Two cutters part the wire in a nail machine. Each sits on a slide that an eccentric drives through a short connecting rod, the part wanted here. Datum: the wire line; distances are measured out from it, and all axes lie at one height.

- Eccentric: hardened sheave, 75.95 mm in diameter and 24 mm wide, with 12 mm throw, on a shaft 265 mm out. It turns at 763 rpm.
- Slide: hardened 16 mm pin, 148 mm out when the cutters meet. Its fork is 20.2 mm wide and leaves 24 mm toward the wire and 20 mm below the pin's axis.
- Load: 15 kN of thrust toward the wire at each cut; the return stroke only moves the slide.
- Below the shaft there are 80 mm to the trough's floor.
- Oil: one hose with an M8 × 1 fitting must serve both joints.
- Quantity: 240 a year, two per machine.

When the cutters meet, sheave and pin are 265 − 12 − 148 = 105 mm apart, which sets the rod's centres. Both joints run on hardened steel, so the whole rod is made of CuAl10 bronze and needs no bushes. It is milled from plate, with both eyes finished in one set-up to keep them parallel.

A width of 20 mm fits the fork with 0.2 mm of play. The cut presses on the pin's eye with about 15,000 / (16 × 20 − 33) = 52 N/mm², with the oil hole taken off, and on the sheave's eye with 10. The aluminium bronze is chosen for the smaller eye.

The eyes are 98 and 32 mm outside. The small one clears the fork by 8 mm in front and 4 mm below. The shank tapers between them, and just behind the pin it sees about 29 N/mm².

A 6.5 mm drilling from the small end runs through to the big eye. The hose's port meets it from a flat pad on the shank, and so oils both joints.

The model, in FreeCAD:

```python
"""Cutter rod. One hose oils both its eyes.

The origin is the middle of the big eye, not the wire line: x points to the pin and so toward the wire, y up, and z along the shaft.
"""

import FreeCAD as App
import Part
from FreeCAD import Vector

TIGHT = 0.03
CUTTER_ROD_L = 105
CUTTER_ROD_W = 20
SHEAVE_D = 76
CUTTER_ROD_OIL = (60, 21)
X, Y, Z = Vector(1, 0, 0), Vector(0, 1, 0), Vector(0, 0, 1)


def prism(corners, span):
    points = [Vector(x, y, span[0]) for x, y in corners]
    face = Part.Face(Part.makePolygon(points + points[:1]))
    return face.extrude(Z * (span[1] - span[0]))


def rounds(axis, d, span, place=Vector(0, 0, 0)):
    return Part.makeCylinder(d / 2, span[1] - span[0], place + axis * span[0], axis)


def oil_port(top, bottom, place, axis):
    """M8 x 1, with its drilling."""
    return [
        rounds(axis, 8, (top - 8, top), place),
        rounds(axis, 7, (top - 11, top), place),
        rounds(axis, 4, (bottom, top), place),
    ]


port, pad = CUTTER_ROD_OIL
span = (-CUTTER_ROD_W / 2, CUTTER_ROD_W / 2)
small_eye = Vector(CUTTER_ROD_L, 0, 0)

rod = rounds(Z, SHEAVE_D + 22, span).multiFuse([
    rounds(Z, 32, span, small_eye),
    prism([(30, -pad), (CUTTER_ROD_L, -11), (CUTTER_ROD_L, 11), (port + 10, pad), (30, pad)], span),
]).removeSplitter()

corners = [
    e for e in rod.Edges
    if isinstance(e.Curve, Part.Line)
    and e.BoundBox.ZLength > CUTTER_ROD_W / 2
    and 30 < e.CenterOfMass.x < CUTTER_ROD_L
    and abs(e.CenterOfMass.y) > 5
]
rod = rod.makeFillet(8, corners)

bores = [
    rounds(Z, SHEAVE_D, span),
    rounds(Z, 16 + TIGHT, span, small_eye),
    rounds(X, 6.5, (0, CUTTER_ROD_L + 20)),
]
bores += oil_port(pad, 0, Vector(port, 0, 0), Y)
for bore in bores:
    rod = rod.cut(bore)

result = rod.removeSplitter()
Part.show(result)
```
